Painted alloy rims are easily scratched when a tyre's bead is pushed off them. This part covers the concave face of a tyre changer's steel pressing shoe near its front edge, where the shoe may slide against the rim.

Requirements:
- Datum: the shoe's front edge at mid-width.
- The shoe's concave face has a radius of 292 mm and is 228 mm wide across the chord. Its front corners are rounded 12 mm.
- Two M4 threads lie 45 mm behind the edge, 17 degrees to each side of the middle, square to the face.
- No metal may stand proud of the surface.
- The front must stay thin enough to slip between rim and bead.
- Tyre soap, water and grit; a worn part must be cheap and quick to change.
- 1,000 a year, plus spares.

Polypropylene slides well on paint, ignores soap and is softer than the rim. The part is a plain curved strip, so I cut it from 4 mm sheet, form it hot to the shoe's 292 mm radius and drill it. A mould would buy nothing here.

It spans the shoe's full 228 mm and shares its 12 mm front corners, so no bare steel corner faces the rim. It runs 60 mm back from the edge, which leaves 15 mm behind the screws' centres and 10 mm of material behind their countersinks.

Two countersunk M4 screws hold it, so it can be changed in a minute. Their heads lie 0.6 mm below the surface and stay clear of the rim until the liner has worn by that much. The 4 mm thickness takes the sunk heads and still leaves about 1 mm under them. More thickness would make the front edge harder to push between rim and bead.

The screws alone do not hold it against the tyre, though. At 10 bar the breaker pushes the shoe with about 9.5 kN. The shoe's steel is thinned to 1.5 mm at its front edge, so the liner is 4 of the 5.5 mm that meet the tyre first, and up to 6.9 kN may push it back. On the 40 mm² of plastic that bear on the screws this makes about 170 MPa, where polypropylene yields at about 30 MPa; the liner would slip back and bare the steel edge. So I ask the shoe's designer for a steel stop 3 mm thick and 10 mm wide, bent to the concave face and welded across its full width, with its front side 60 mm from the shoe's edge. The weld runs along the stop's rear side only, so that the liner's square rear edge can rest against the front. The stop lies 1 mm below the liner's surface and takes the push on about 700 mm² of the liner's rear edge, at 10 MPa. The shoe does not have this stop yet, and the liner must not go into use without it.

The part in FreeCAD (millimetres):

```python
"""Shoe liner.

The origin lies on the axis of the shoe's curve, 200 mm behind its front edge.
The brief's datum is at x = 292, z = -200, and z runs back from the edge.
"""

from math import asin, cos, pi, radians, sin, tan
import FreeCAD as App
import Part
from FreeCAD import Vector

SHOE_R = 300
SHOE_THICK = 8
SHOE_ARC = 46
SHOE_EDGE = -200
LINER = 4
LINER_WIDTH = 60  # the rear edge rests against the shoe's stop
LINER_ARC = 17
LINER_SINK = 0.6


def liner_section(x):
    """The face, straight edges and corner curves of the liner's outline at x."""
    r = SHOE_R - SHOE_THICK
    waist = r * sin(radians(SHOE_ARC / 2))
    corner = 12
    steps = 16
    rear = SHOE_EDGE + LINER_WIDTH
    params = [i / steps for i in range(steps + 1)]

    # The corners are round when seen along x, on the outside of the liner.
    right = []
    for t in params:
        y = waist - corner + corner * sin(t * pi / 2)
        z = SHOE_EDGE + corner - corner * cos(t * pi / 2)
        right.append(Vector(x, x * tan(asin(y / r)), z))
    left = [Vector(p.x, -p.y, p.z) for p in reversed(right)]

    curves = []
    for points in (right, left):
        curve = Part.BSplineCurve()
        curve.interpolate(Points=points, Parameters=params)
        curves.append(curve.toShape())

    rear_right = Vector(x, right[-1].y, rear)
    rear_left = Vector(x, left[0].y, rear)
    lines = [
        Part.makeLine(left[-1], right[0]),
        Part.makeLine(right[-1], rear_right),
        Part.makeLine(rear_right, rear_left),
        Part.makeLine(rear_left, left[0]),
    ]
    face = Part.Face(Part.Wire([lines[0], curves[0]] + lines[1:] + [curves[1]]))
    return face, lines, curves


def liner_blank():
    """A rolled sheet with the shoe's round front corners."""
    r = SHOE_R - SHOE_THICK
    face_a, lines_a, curves_a = liner_section(r - 32)
    face_b, lines_b, curves_b = liner_section(r + 8)

    # All side walls of the outline run radially from the axis.
    faces = [face_a, face_b]
    for a, b in zip(lines_a, lines_b):
        a0, a1 = [v.Point for v in a.Vertexes]
        b0, b1 = [v.Point for v in b.Vertexes]
        faces.append(Part.Face(Part.makePolygon([a0, a1, b1, b0, a0])))
    for a, b in zip(curves_a, curves_b):
        faces.append(Part.makeRuledSurface(a, b))
    outline = Part.makeSolid(Part.makeShell(faces))

    base = Vector(0, 0, SHOE_EDGE - 1)
    ring = Part.makeCylinder(r, LINER_WIDTH + 2, base).cut(
        Part.makeCylinder(r - LINER, LINER_WIDTH + 2, base)
    )
    # Turn the seam of the ring away from the liner.
    ring = ring.rotated(Vector(0, 0, 0), Vector(0, 0, 1), 180)
    return ring.common(outline)


def liner_screw():
    """A countersunk screw hole, pointing outwards along x."""
    r = SHOE_R - SHOE_THICK - LINER
    z = SHOE_EDGE + LINER_WIDTH - 15
    sink = 5 + LINER_SINK
    cone = Part.makeCone(sink, 0, sink, Vector(r - 0.5, 0, z), Vector(1, 0, 0))
    hole = Part.makeCylinder(4.5 / 2, 20, Vector(r - 1, 0, z), Vector(1, 0, 0))
    return hole.fuse(cone)


result = liner_blank()
for a in (-LINER_ARC, LINER_ARC):
    result = result.cut(liner_screw().rotated(Vector(0, 0, 0), Vector(0, 0, 1), a))

Part.show(result)
```
